- Keeps a coil off one stator tooth. One sits on each end of the tooth; the core is 62 mm long.
- Datum: motor axis, with the tooth along y, and the core's end face at z = 0, z outward.
- Tooth: 8.26 mm wide with its slot paper; free from y = 32.8 at the tip to 44.37 at the yoke. The paper lines the slot over the whole core length.
- Neighbouring teeth stand 30 degrees apart. A winding needle passes between them from the bore and needs 2.5 mm.
- Coil: 64 turns of 0.78 mm wire, wound under tension.
- A circuit board rests at z = 8.5.
- Winding temperature up to 155 °C; later potted in epoxy.
- 96,000 a year.

Thin walls, 155 °C and wire tension point to glass-filled PPS, injection-moulded as half a bobbin. Two cheeks hold the coil between tip and yoke, and a crown 2 mm high carries the wire over the core's end. The crown's corners have a 2 mm radius so that the wire isn't bent over an edge.

Walls are about 0.8 mm, because every tenth is lost to copper. The inner cheek is 15 mm wide, which leaves 2.5 mm to its neighbour for the needle. The outer one can be 22 mm wide, as the slot is broader there. It rises 8.5 mm and supports the board; the inner one stops at 6 mm.

The legs reach 30 mm into the slot. Two insulators thus leave 2 mm between them at mid-core, so they never meet before they seat, and the slot paper insulates that gap. The tooth's opening widens by 0.1 mm a side toward the yoke as draft.

The model, in CadQuery:

```python
"""Tooth insulator."""

import cadquery as cq

TOOTH_W = 8
YOKE_Y = 44.5
NECK_Y = 32.8
LINER_T, LINER_DRAFT, CROWN_H, CROWN_GAP = 0.8, 0.1, 2, 0.1
PAPER_T, LEG_L = 0.13, 30  # one paper lines each slot from end to end, and the insulators lap it by their legs
INNER_CHEEK, OUTER_CHEEK = (15, 6), (22, 8.5)  # width, and height above the core; the winding needle passes between the inner ones
LINER_Y, CHEEK_Y = NECK_Y + CROWN_GAP, YOKE_Y - PAPER_T
LINER_HALF = TOOTH_W / 2 + PAPER_T + LINER_DRAFT + LINER_T


def insulator_blank():
    """Half a bobbin: two cheeks and the crown between them. z = 0 is the end of the core."""
    blank = (
        cq.Workplane("XY", origin=(0, LINER_Y, -LEG_L))
        .box(2 * LINER_HALF, CHEEK_Y - LINER_Y, LEG_L + CROWN_H, centered=(True, False, False))
        .edges("|Y and >Z")
        .fillet(CROWN_H)
    )
    for (width, height), back, way in ((INNER_CHEEK, LINER_Y, 1), (OUTER_CHEEK, CHEEK_Y, -1)):
        cheek = [
            (-width / 2, back),
            (width / 2, back),
            (width / 2, back + way * LINER_T),
            (0, back + way * (LINER_T + LINER_DRAFT)),
            (-width / 2, back + way * LINER_T),
        ]
        blank = blank.union(
            cq.Workplane("XY", origin=(0, 0, -LEG_L)).polyline(cheek).close().extrude(LEG_L + height)
        )
    return blank


def tooth_room():
    """Where the tooth and its papers lie in the insulator."""
    half = TOOTH_W / 2 + PAPER_T
    wide = half + LINER_DRAFT
    return (
        cq.Workplane("XZ", origin=(0, LINER_Y, 0))
        .polyline([(-half, -LEG_L), (half, -LEG_L), (half, 0), (-half, 0)])
        .close()
        .workplane(offset=LINER_Y - CHEEK_Y)
        .polyline([(-wide, -LEG_L), (wide, -LEG_L), (wide, LINER_DRAFT), (-wide, LINER_DRAFT)])
        .close()
        .loft(ruled=True)
    )


result = insulator_blank().cut(tooth_room())
```
